A hand pump has to be mounted at the rear end of a trolley's right leg, and the open end of that leg has to be closed. One piece should do both. Take the leg's centreline and the floor as datum. The leg's end is 80 wide and runs from 65 to 225 mm up. The pump's four M8 threaded feet lie 56 mm inboard and 32 mm outboard of the centreline, at heights of 246 and 341 mm, and are bolted from behind. A 30 mm square handle socket runs up the rear face on the centreline from 175 mm. Just below it the rear castor's plate, 20 mm thick and 78 mm wide, is welded across the same face from 155 to 175 mm; the castor swivels 110 mm behind that face, and its wheel trails by 40 mm. The trolley weighs 90 kg and carries 80 kg. A cross tube butts against the inner edge, 40 mm from the centreline. Pumping tips the 5 kg pump forward with about 65 N m. Keep below 380 mm and within 130 mm of width. Wet, oily surroundings. We build 20 a year.

A flat plate does both jobs, so I have it laser-cut from 6 mm S355 with the bolt holes in the same cut. Up to 175 mm it has the leg's 80 mm width and closes the tube. It then flares to 110 mm by 200 mm height, set 12 mm inboard so that it is centred on the pump's feet.

The worst section runs through the lower pair of 9 mm holes. 92 mm of width and 6 mm of thickness give 552 mm³, so 65 N m makes about 118 MPa, even without help from the socket. The castor's plate ends 1 mm short of the leg's outer sides, over its 3 mm side walls, so the castor's load goes through the 6 mm into those walls. With half of the laden trolley's 170 kg on this castor and the wheel trailing rearward, 834 N at 150 mm makes 125 N m. Through the 6 mm the 20 mm spreads to 32 mm of each wall's height. Two walls give 1024 mm³, so they see about 122 MPa, and the leg is S355 too. The plate ends at 362 mm, 21 mm above the upper bolts, and the side edges are 11 mm from the hole centres. The upper corners are rounded to 10 mm.

The model, in build123d:

```python
"""Pump plate. Closes the right leg and carries the pump. Its y is the height above the floor."""

from build123d import *

CLEARANCE = {6: 6.6, 8: 9, 10: 11, 12: 13}
BELLY = 65
TUBE_R = 6
LEG_W = 80
CAP_T = 6
PUMP_PLATE_W, PUMP_PLATE_X, PUMP_PLATE_TOP, PUMP_PLATE_WAIST = 110, -12, 362, 175
PUMP_BOLTS_X, PUMP_BOLTS_Z = (-44, 44), (246, 341)  # the pump's feet, M8 on 88 x 95


def rounded_outline(points, radii, plane=Plane.XY):
    """A polygon with its own radius at each corner."""
    with BuildSketch(plane) as outline:
        Polygon(*points, align=None)
        for point, radius in zip(points, radii):
            if radius:
                fillet(outline.vertices().sort_by_distance((*point, 0))[0], radius)
    return outline.sketch


inner, outer, leg = PUMP_PLATE_X - PUMP_PLATE_W / 2, PUMP_PLATE_X + PUMP_PLATE_W / 2, LEG_W / 2
flare = PUMP_PLATE_WAIST + 25
corners = [(-leg, BELLY), (leg, BELLY), (leg, PUMP_PLATE_WAIST), (outer, flare), (outer, PUMP_PLATE_TOP), (inner, PUMP_PLATE_TOP), (inner, flare), (-leg, PUMP_PLATE_WAIST)]
with BuildPart() as plate:
    extrude(rounded_outline(corners, (TUBE_R, TUBE_R, 0, 0, 10, 10, 10, 10)), CAP_T)
    with Locations(*[(PUMP_PLATE_X + x, z) for x in PUMP_BOLTS_X for z in PUMP_BOLTS_Z]):
        Hole(CLEARANCE[8] / 2)

result = plate.part
```
